Design the front disc that closes the vanes of a small suction impeller, 50,000 a year.

Datum: shaft axis, heights from the flat tops of the vanes.

- Below: nine vanes, 1.1 mm thick at their tops, on a 56 mm back disc of nylon with 30 % glass. Near the tops, their inner ends leave a free circle 24.8 mm across.
- Above: a fixed plate with its underside at 1.9 mm, 2 mm thick, with a round eye of 26 mm for the incoming air.
- Speed: 26,000 rpm. Pressure rise: about 4 kPa.
- Air that leaks back from rim to eye is lost suction, so the gap at the eye should be small, yet never touch.
- The joint to the vanes must be permanent.
- The finished rotor is balanced to G6.3 on its motor, and this disc has to offer the material for it.

Speed decides the material. As a spinning ring the disc sees about 7 MPa of hoop stress at its inner edge, from 0.86 x density x (angular speed)² x (outer radius)². Nylon with 30 % glass bears that easily, and it welds to vanes of the same material.

The disc is 56 mm across and only 1.2 mm thick, which leaves 0.7 mm under the fixed plate. Its opening is 22.4 mm.

Two short rings surround this opening. The lower one, 24.6 mm across and 1 mm deep, drops inside the ends of the vanes and centres the disc for welding. The upper one is 25.2 mm across and rises 1.8 mm, so it reaches 1.1 mm into the eye. There it runs with 0.4 mm of air all round and throttles the leak.

For balancing, material is shaved from the outer rim, where a little removes the most imbalance. The flat shape moulds without slides.

The part in CadQuery (millimetres):

```python
"""Impeller shroud. Welded and on its motor, the rotor is balanced to G6.3 by shaving this rim."""

import cadquery as cq

IMPELLER_D = 56
EYE_D = 26
DISC_T = 1.2


def band(r0, r1, z0, z1):
    """A ring from radius r0 to r1, between z0 and z1."""
    return cq.Workplane("XY", origin=(0, 0, z0)).circle(r1).circle(r0).extrude(z1 - z0)


shroud = (
    band(EYE_D / 2 - 1.8, IMPELLER_D / 2, 0, DISC_T)
    .union(band(EYE_D / 2 - 1.8, EYE_D / 2 - 0.7, -1, 0))  # centres in the vanes
    .union(band(EYE_D / 2 - 1.8, EYE_D / 2 - 0.4, DISC_T, DISC_T + 1.8))  # runs close in the eye
)

result = shroud
```
